- Front of a 4U rack chiller for indoor use: holds the controls and lets cooling air in. 2,000 a year.
- Millimetres from the middle of its lower front edge, as (x, z).
- Room inside the cover: 427.6 x 174.8, and 45 deep at the sides.
- Base and shelf have M4 nuts at (-190/0/190, 16), (-64, 165.4), (203, 165). There is 230 V behind the panel, so these screws must also earth it.
- M4 screws enter each side: 16 back at z 40/88/136 (rack ear), 35 back at z 17/166.5 (cover).
- Handles: M5 at (±204.5, 18/118), each pulled with 150 N.
- Through it pass: neck Ø38 (-164, 136), whose cap, Ø44 and 45.2 over its ribs, ends 1 in front of the panel; level rib 18x70 (-164, 72); rocker 20x40 (188, 146.5); display 79x34 (-64, 131); keys 12x12 (-100/-82/-64, 85.5) and 30x12 (-37, 85.5).
- Control board on M3 posts at (-89/-39, 68/154).
- Fans draw about 3 m³/min below z 110, right of x -13; the supply's fan draws through 88x29 at (116.5, 137.5). No finger may enter.

The panel must carry the controls, pass air and keep fingers out. It is 1.2 mm steel DC01, turret punched, bent along the top and both sides, and powder coated because it shows. The faces under its front screws are masked from the powder, as the panel is earthed through them.

- **Air slots:** all 99 are 26 x 4 mm, so one punch tool makes them. A finger cannot pass 4 mm. The 87 main slots open 87 x 100 = 8,700 mm², so 0.05 m³/s enters at about 5.7 m/s. The other 12 face the supply's fan.
- **Side returns:** 43 mm deep, so that one flange holds the nuts for both ear and cover screws. They end 2 mm short of the room's depth.
- **Top:** a 12 mm lip stiffens the long edge. The lower edge stays flat, as the base bolts up behind it.
- **Openings:** 1 mm clear round the level rib, 0.75 mm round display and rocker, 0.5 mm round the keys, so nothing rubs.
- **Screw holes:** 5 mm for M4, which takes up the error of the bends.

The part in CadQuery (millimetres):

```python
"""Front panel."""

import cadquery as cq

WIDTH, HEIGHT = 430, 176
T, BEND_R = 1.2, 1.2  # sheet and inside radius
SETBACK = 1.5 * T + BEND_R  # from an outside corner to the end of its relief
SIDE, ROOF = WIDTH / 2 - T, HEIGHT - T  # inside of the cover
RETURN = 43
LIP = 12
CLINCH_EDGE = 7
M4_WIDE = 5
M5_CLEAR = 5.8
CLINCH_D, STANDOFF_D = {3: 4.2, 4: 5.4}, {3: 4.2, 4: 7.1}  # holes for self-clinching nuts and standoffs by thread
HANDLE_X = 204.5
HANDLE_Z = 68
HANDLE_SPAN = 100
SLOT, SLOT_ROW = (26, 4), 30
GRILLE_X, GRILLE_Z, GRILLE_SPAN, GRILLE_COLUMNS, UPPER_GRILLE_Z = -8.5, 34, 200, 29, 137.5
ROCKER_X = 188
ROCKER_Z = 146.5
ROCKER_BEZEL = (20, 40)
PANEL_X = -64
LCD_Z = 131
LCD_BEZEL = (79, 34)
KEY_Z = 85.5
KEY = 12
KEY_PITCH = 18
KEY_PLAY = 1
PANEL_BOARD_Z = 111
PANEL_HOLES = (50, 86)
TANK_X, NECK_Z = -164, 136
CAP_D = 44
LEVEL_Z, LEVEL_RIB, LEVEL_R = 72, (18, 70), 5
BRACKET_X = (172, 210)
SPLASH_TOP = ROOF - T - BEND_R

# places on the front, as (x, z)
FOOT_SCREWS = [(x, 16) for x in (-190, 0, 190)]
HEAD_SCREWS = [(PANEL_X, SPLASH_TOP - CLINCH_EDGE), (BRACKET_X[1] - CLINCH_EDGE, 165)]
HANDLE_FEET = [(s * HANDLE_X, HANDLE_Z + k * HANDLE_SPAN / 2) for s in (1, -1) for k in (1, -1)]
PANEL_POSTS = [
    (PANEL_X + i * PANEL_HOLES[0] / 2, PANEL_BOARD_Z + j * PANEL_HOLES[1] / 2) for i in (1, -1) for j in (1, -1)
]

# places on the sides, as (y, z)
COVER_Y, COVER_Z = 35, (17, 166.5)
COVER_FRONT = [(COVER_Y, z) for z in COVER_Z]
EAR_SCREWS = [(16, HEIGHT / 2 + z) for z in (-48, 0, 48)]


def flange(start, back, along, length, height):
    """A right-angle bend and its leg. start is on the outside corner; the parent sheet lies toward back."""
    outer = BEND_R + T
    return (
        cq.Workplane(cq.Plane(origin=start, xDir=back, normal=along))
        .moveTo(SETBACK, 0)
        .lineTo(outer, 0)
        .tangentArcPoint((0, outer), relative=False)
        .lineTo(0, height)
        .lineTo(T, height)
        .lineTo(T, outer)
        .tangentArcPoint((outer, T), relative=False)
        .lineTo(SETBACK, T)
        .close()
        .extrude(length)
    )


def rounded(width, height, r):
    return cq.Sketch().rect(width, height).vertices().fillet(r)


def vents(columns, heights):
    pitch = GRILLE_SPAN / (GRILLE_COLUMNS - 1)
    return [(GRILLE_X + i * pitch, z) for i in columns for z in heights]


edge, top = SIDE - SETBACK, ROOF - SETBACK

# bent sheet
sheet = cq.Workplane(origin=(-edge, 0, 0)).box(2 * edge, T, top, centered=False)
lip = flange((-edge, 0, ROOF), (0, 0, -1), (1, 0, 0), 2 * edge, LIP)
side = flange((-SIDE, 0, 0), (1, 0, 0), (0, 0, 1), top, RETURN).union(
    cq.Workplane(origin=(-SIDE, 2 * LIP, top)).box(T, RETURN - 2 * LIP, ROOF - BEND_R - top, centered=False)
)
panel = sheet.union(lip).union(side).union(side.mirror("YZ"))

# clinch nuts in both sides
panel = panel.cut(
    cq.Workplane("YZ")
    .pushPoints(COVER_FRONT + EAR_SCREWS)
    .circle(CLINCH_D[4] / 2)
    .extrude(WIDTH / 2, both=True)
)

# round holes in the front
panel = (
    panel.copyWorkplane(cq.Workplane("XZ"))
    .pushPoints(FOOT_SCREWS + HEAD_SCREWS)
    .circle(M4_WIDE / 2)
    .cutBlind(-T)
    .pushPoints(HANDLE_FEET)
    .circle(M5_CLEAR / 2)
    .cutBlind(-T)
    .pushPoints(PANEL_POSTS)
    .circle(STANDOFF_D[3] / 2)
    .cutBlind(-T)
    .pushPoints([(TANK_X, NECK_Z)])
    .circle((CAP_D + 3) / 2)
    .cutBlind(-T)
)

# level window, rocker switch and display
panel = (
    panel.pushPoints([(TANK_X, LEVEL_Z)])
    .placeSketch(rounded(LEVEL_RIB[0] + 2, LEVEL_RIB[1] + 2, LEVEL_R))
    .cutBlind(-T)
    .pushPoints([(ROCKER_X, ROCKER_Z)])
    .rect(ROCKER_BEZEL[0] + 1.5, ROCKER_BEZEL[1] + 1.5)
    .cutBlind(-T)
    .pushPoints([(PANEL_X, LCD_Z)])
    .rect(LCD_BEZEL[0] + 1.5, LCD_BEZEL[1] + 1.5)
    .cutBlind(-T)
)

# three function keys, and one long key for down and up
panel = (
    panel.pushPoints([(PANEL_X - i * KEY_PITCH, KEY_Z) for i in range(3)])
    .placeSketch(rounded(KEY + KEY_PLAY, KEY + KEY_PLAY, 1.5))
    .cutBlind(-T)
    .pushPoints([(PANEL_X + 1.5 * KEY_PITCH, KEY_Z)])
    .slot2D(KEY_PITCH + KEY + KEY_PLAY, KEY + KEY_PLAY)
    .cutBlind(-T)
)

# grilles
panel = (
    panel.pushPoints(
        vents(range(GRILLE_COLUMNS), [GRILLE_Z + k * SLOT_ROW for k in range(3)])
        + vents(range(12, 24), [UPPER_GRILLE_Z])
    )
    .slot2D(*SLOT, 90)
    .cutBlind(-T)
)

result = panel
```
